- Upright mounting panel for a kiosk's mains units and motor drivers.
- Datum: the floor plate, at the panel's front face and centreline. Sideways, plus is to the left, seen from the front.
- Floor: two M5 nuts, 19 mm behind the face, at ±140 mm.
- Overhead: a beam's flat underside at 930 mm, with a pilot for a 4.2 mm tapping screw, 19 mm behind the face and at -50 mm.
- Two top-hat rails at heights 380 and 590 mm, held at ±160 mm by 4.2 mm screws.
- Four drivers centred at 790 mm, at -130, -60, 10 and 85 mm. Screw spacing is 112 mm on the first two and 79 mm on the others.
- A safety cover on four M5 posts: ±165 mm, at 240 and 690 mm.
- Cables pass at 250 mm height, at -125, 60 and 115 mm.
- Two M4 earth points on the front, at 160 mm, at heights 170 and 280 mm.
- Load: 8 kg in front. Room: 233 mm to the left of the centreline, 270 to the right.
- 200 a year.

A tall sheet with 8 kg on its front must not drum or bow, and it needs a conductive, rust-proof face for earthing. Galvanised steel of 1.5 mm gives that without paint.

All four edges are folded back by 32 mm. The folds stiffen the sheet, and the bottom and top ones are also its feet, with holes 19 mm behind the face to meet floor and beam.

It is 927 mm high, 3 mm less than the opening. It can be slid in upright, and the gap is then shimmed, so errors in the welded frame don't strain it. The width of 380 mm takes 340 mm rails.

Every hole is laser-cut in the flat, among them 3.3 mm pilots for rails and drivers, 6.4 mm for pressed-in M5 nuts under the cover's posts, 25 mm for cable grommets, and 4 mm for the earth studs.

The model, in CadQuery:

```python
"""Power panel."""

import cadquery as cq

CLEAR = {3: 3.4, 4: 4.5, 5: 5.5, 6: 6.6, 8: 9}
CLINCH_HOLE = {5: 6.4, 6: 8.7}
PILOT, SHEET_CLEAR = 3.3, 5  # for tapping screws 4.2


def pair(v, about=0):
    return about - v, about + v


CASTER_H = 82
PAD_T = 8
PLINTH_H = 40
FLOOR = CASTER_H + PAD_T + PLINTH_H
TUBE = 40
TABLE = 1100
STRINGER_Y = (-150, 290)
SHIM = 3  # the panel is so much lower than its opening in the frame
GROMMET_HOLE = 25
PANEL_Y, PANEL_W, PANEL_T, PANEL_LIP, PANEL_BOLT_X, PANEL_BOLT_Y = 340, 380, 1.5, 32, 19, pair(140)
PANEL_H, PANEL_GROMMETS = TABLE - TUBE - SHIM - FLOOR, [(y, 250) for y in (-125, 60, 115)]
DIN_Z = (380, 590)
DIN_BOLT = 160
DRIVER_Y, DRIVER_Z, DRIVER_SIZES = (-130, -60, 10, 85), 790, [(75, 34, 112)] * 2 + [(55, 21, 79)] * 2  # deep, wide, between the holes
MAINS_COVER_Z = 465
MAINS_COVER_BOLTS = [(y, z) for y in pair(165) for z in pair(225, MAINS_COVER_Z)]
EARTH = {"panel": (160, 280), "bond": (160, 170)}


def block(x, high, width, length):
    """A centred block that stands on the level x."""
    return cq.Workplane("XY", origin=(x, 0, 0)).box(high, width, length, centered=(False, True, True))


def pan(width, length, high, t):
    """A sheet with four flanges along X; the corners close to 0.5 over a relief."""
    sides = (
        block(0, high, width, length - 4 * t).edges("<X and |Z").fillet(2 * t)
        .cut(block(t, high, width - 2 * t, length).edges("<X and |Z").fillet(t))
    )
    ends = (
        block(0, high, width - 4 * t, length).edges("<X and |Y").fillet(2 * t)
        .cut(block(t, high, width, length - 2 * t).edges("<X and |Y").fillet(t))
    )
    ear = high - 2 * t
    side_ears = block(2 * t, ear, width, length).cut(block(t, high, width - 2 * t, length + 2))
    end_width = width - 2 * t - 1
    end_ears = block(2 * t, ear, end_width, length).cut(block(t, high, width, length - 2 * t))
    return sides.union(ends).union(side_ears).union(end_ears)


def holes(points, d):
    """Tools for holes through the sheet's face, at places (y, z)."""
    return cq.Workplane("YZ").pushPoints(points).circle(d / 2).extrude(PANEL_T)


PANEL_PILOTS = {
    "rails": [(y, z) for z in DIN_Z for y in pair(DIN_BOLT)],
    "drivers": [(y, z) for y, size in zip(DRIVER_Y, DRIVER_SIZES) for z in pair(size[2] / 2, DRIVER_Z)],
}

result = (
    pan(PANEL_W, PANEL_H, PANEL_LIP, PANEL_T)
    .translate((0, 0, PANEL_H / 2))
    .cut(holes([p for pilots in PANEL_PILOTS.values() for p in pilots], PILOT))
    .cut(
        cq.Workplane("XY")
        .pushPoints([(PANEL_BOLT_X, y) for y in PANEL_BOLT_Y])
        .circle(CLEAR[5] / 2)
        .extrude(PANEL_T)
    )
    .cut(
        cq.Workplane("XY", origin=(0, 0, PANEL_H))
        .pushPoints([(PANEL_BOLT_X, STRINGER_Y[1] - PANEL_Y)])
        .circle(SHEET_CLEAR / 2)
        .extrude(-PANEL_T)
    )
    .cut(holes(PANEL_GROMMETS, GROMMET_HOLE))
    .cut(holes(MAINS_COVER_BOLTS, CLINCH_HOLE[5]))
    .cut(holes(list(EARTH.values()), 4))  # for clinch studs
)
```
